A guest bed that rolls out from under another needs a bottom cross rail at each end, 6,000 a year, and one pattern must serve both ends. It fits between two 22 mm thick stiles 924 mm apart, each with two 8 x 35 mm dowels, half in the rail, at 17.5 and 47.5 mm above its lower edge; above it stand two 6 mm panels with their lower edges at 58.5 mm and a centre stile with a 51 x 6.3 mm tenon reaching down to 46 mm. Under each end joint sits a castor, 22 mm wide, with one 3.5 x 35 mm screw in the rail 27 mm from its end, carrying up to 1500 N shared with the stile and a 300 N side knock at the floor, 38 mm below; on the inner face, 32.5 mm up, a tie rail brings a cam bolt with 11 mm of thread at 92.5 mm from mid-length and an 8 mm dowel, 11 mm deep, at 62.5 mm.

Pine, 22 x 65 x 924 mm, matches the stiles' thickness and the castor's plate, so neither face has a step. The 65 mm height gives the panels 6.5 mm of lap and the centre stile's tenon 19 mm.

The side knock decides the castor's pilot. The rail's lower edges are rounded by 1.5 mm, so the plate bears on it only 9.5 mm from the screws' line. The knock pulls each of the castor's two screws with 300 × 38 / 9.5 / 2 = 600 N, so the whole length of the screw should bite: the pilot is 2.5 mm wide and 34 mm deep. It passes 7 mm clear of the dowel bores in the rail's end.

The tie rail lies off centre, and the frame is turned half round for the bed's other end. I therefore bore its 5 mm and 8 mm holes on both sides of the middle, and one jig and one part serve both ends. They are 12 mm deep in 22 mm, so nothing shows outside.

The groove is run full length, and the mortise has round ends from the cutter. The rail is painted white.

CAD program (FreeCAD, mm):

```python
"""Castor rail. The origin is at the middle of the rail, 32.5 mm above its lower edge; z points up and y runs along it."""

import FreeCAD as App
import Part
from FreeCAD import Vector

BED_W = 1054
MEMBER_W = 65  # stiles and cross rails
FRAME_T = 22
SPAN = BED_W - 2 * MEMBER_W
EASE = 1.5  # radius on the edges that a hand meets
PANEL_T = 6
SHEET_FIT = 0.5
GROOVE_W = PANEL_T + SHEET_FIT
GROOVE_D = 7
TENON_L = 19
TENON_W = MEMBER_W - 2 * GROOVE_D
GLUE_ROOM = 1  # under a tenon or dowel
FRONT_T = 18
BOX_D = 387
BACK_T = 12
DRAWER_D = FRONT_T + BOX_D + BACK_T
STOP_W = MEMBER_W
STOP_Y = DRAWER_D + (STOP_W - BED_W) / 2  # tie rail's centre line; its edge stops the backs of the drawers under the bed
DOWEL_D, DOWEL_L, DOWEL_PITCH = 8, 35, 30
DOWEL_SHORT = 11  # a dowel's length in the face of a board
BED_CASTOR_SCREW = 35
PILOT = 2.5
CAM_BOLT_IN = 11
CAM_BOLT_PILOT = 5
CASTOR_T = 2
CASTOR_PITCH = 54
BED_CASTOR_Y = SPAN / 2
BOTH = (-1, 1)

HALF_BORE = DOWEL_L / 2 + GLUE_ROOM
FACE_BORE = DOWEL_SHORT + GLUE_ROOM
BED_CASTOR_PILOT = BED_CASTOR_SCREW - CASTOR_T + 1
STOP_CAM_Y, STOP_DOWEL_Y = -DOWEL_PITCH / 2, DOWEL_PITCH / 2

# The panels and centre stile enter its upper edge. Its inner face looks along +x.
rail = Part.makeBox(FRAME_T, SPAN, MEMBER_W, Vector(-FRAME_T / 2, -SPAN / 2, -MEMBER_W / 2))
long_edges = [e for e in rail.Edges if abs(e.tangentAt(e.FirstParameter).y) > 0.9]
rail = rail.makeFillet(EASE, long_edges)

holes = []
for end in BOTH:
    for s in BOTH:
        holes.append(
            Part.makeCylinder(
                DOWEL_D / 2, HALF_BORE, Vector(0, end * SPAN / 2, s * DOWEL_PITCH / 2), Vector(0, -end, 0)
            )
        )

# centre stile's mortise
r = GROOVE_W / 2
h = TENON_W / 2
z = MEMBER_W / 2 - TENON_L - GLUE_ROOM
outline = Part.Wire(
    [
        Part.LineSegment(Vector(r, -h, z), Vector(r, h, z)).toShape(),
        Part.Arc(Vector(r, h, z), Vector(0, h + r, z), Vector(-r, h, z)).toShape(),
        Part.LineSegment(Vector(-r, h, z), Vector(-r, -h, z)).toShape(),
        Part.Arc(Vector(-r, -h, z), Vector(0, -h - r, z), Vector(r, -h, z)).toShape(),
    ]
)
mortise = Part.Face(outline).extrude(Vector(0, 0, TENON_L + GLUE_ROOM))
groove = Part.makeBox(GROOVE_W, SPAN, GROOVE_D, Vector(-GROOVE_W / 2, -SPAN / 2, MEMBER_W / 2 - GROOVE_D))
rail = rail.cut(mortise).cut(groove)

for s in BOTH:
    holes.append(
        Part.makeCylinder(
            PILOT / 2, BED_CASTOR_PILOT, Vector(0, s * (BED_CASTOR_Y - CASTOR_PITCH / 2), -MEMBER_W / 2)
        )
    )

# for the tie rail, both ways so that the frame fits either end
for s in BOTH:
    holes.append(
        Part.makeCylinder(
            CAM_BOLT_PILOT / 2, CAM_BOLT_IN + 1, Vector(FRAME_T / 2, s * (STOP_Y + STOP_CAM_Y), 0), Vector(-1, 0, 0)
        )
    )
    holes.append(
        Part.makeCylinder(
            DOWEL_D / 2, FACE_BORE, Vector(FRAME_T / 2, s * (STOP_Y + STOP_DOWEL_Y), 0), Vector(-1, 0, 0)
        )
    )

for hole in holes:
    rail = rail.cut(hole)

result = rail.removeSplitter()
Part.show(result)
```
